A toggle latch draws each outer wing of a drone against its centre wing. The catch sits in a pocket of the nylon outer wing, and this piece lies in the bottom of the pocket to take the catch's screws. Datum: joint face on the latch's centreline; x into the outer wing, mm.

- Catch screws: two M4 × 12 at x 23.5, y ±6, through a 3 mm catch plate
- Pull: 600 N toward the joint in use; the latch is rated 1600 N
- At x 0 a metal plate in the centre wing, 27 wide and 4.76 thick, meets this piece; the pull must close through the two
- The piece goes in from the joint face, and its space ends at x 29
- The pocket is 23 wide, with 2.15 more under a ledge on each side, 4.91 above the floor; the ledges must hold the piece down
- Under each screw the floor has a hole 4.3 wide and 5 deep for its tip
- Outdoor use
- Make 120 a year

Nylon creeps under a steady 600 N, so the screws need metal threads and the pull needs a metal path home. A plate that butts on its partner at the joint gives both.

It is 6061-T6, 4.76 mm thick, which gives an M4 thread nearly seven turns. Each screw bears with 300/(4 × 4.76) = 16 MPa. At the joint the two plates press with about 600/(27 × 4.76) = 5 MPa.

The outline is 28.5 × 27 mm. The length fills the space up to 0.5 mm from its end. The width is 2 mm more than the pocket on each side, so the plate is caught under the ledges. Corners of 1 mm radius help it slide in.

The blank is laser-cut, then drilled and tapped, tumbled and anodised.

CAD program (FreeCAD, mm):

```python
"""Wing catch backing.

x runs from the pivot of the latch's lever, so the joint face lies at x = 13; the plate's top is at z = 0.
"""

import FreeCAD as App
import Part
from FreeCAD import Vector

CATCH_SCREWS = ((36.5, -6), (36.5, 6))
LATCH_SETBACK = 13
LATCH_PLATE_T = 4.76
LATCH_PLATE_X = (-43, 41.5)
LATCH_LEDGE = 2
WING_POCKET_W = 23
start = LATCH_SETBACK
end = LATCH_PLATE_X[1]
width = WING_POCKET_W
screws = CATCH_SCREWS

full_width = width + 2 * LATCH_LEDGE
plate = Part.makeBox(end - start, full_width, LATCH_PLATE_T, Vector(start, -full_width / 2, -LATCH_PLATE_T))
corners = [e for e in plate.Edges if abs(e.CenterOfMass.z + LATCH_PLATE_T / 2) < 0.01]
plate = plate.makeFillet(1, corners)
for x, y in screws:  # M4
    plate = plate.cut(Part.makeCylinder(2, LATCH_PLATE_T + 2, Vector(x, y, -LATCH_PLATE_T - 1)))

result = plate
Part.show(result)
```
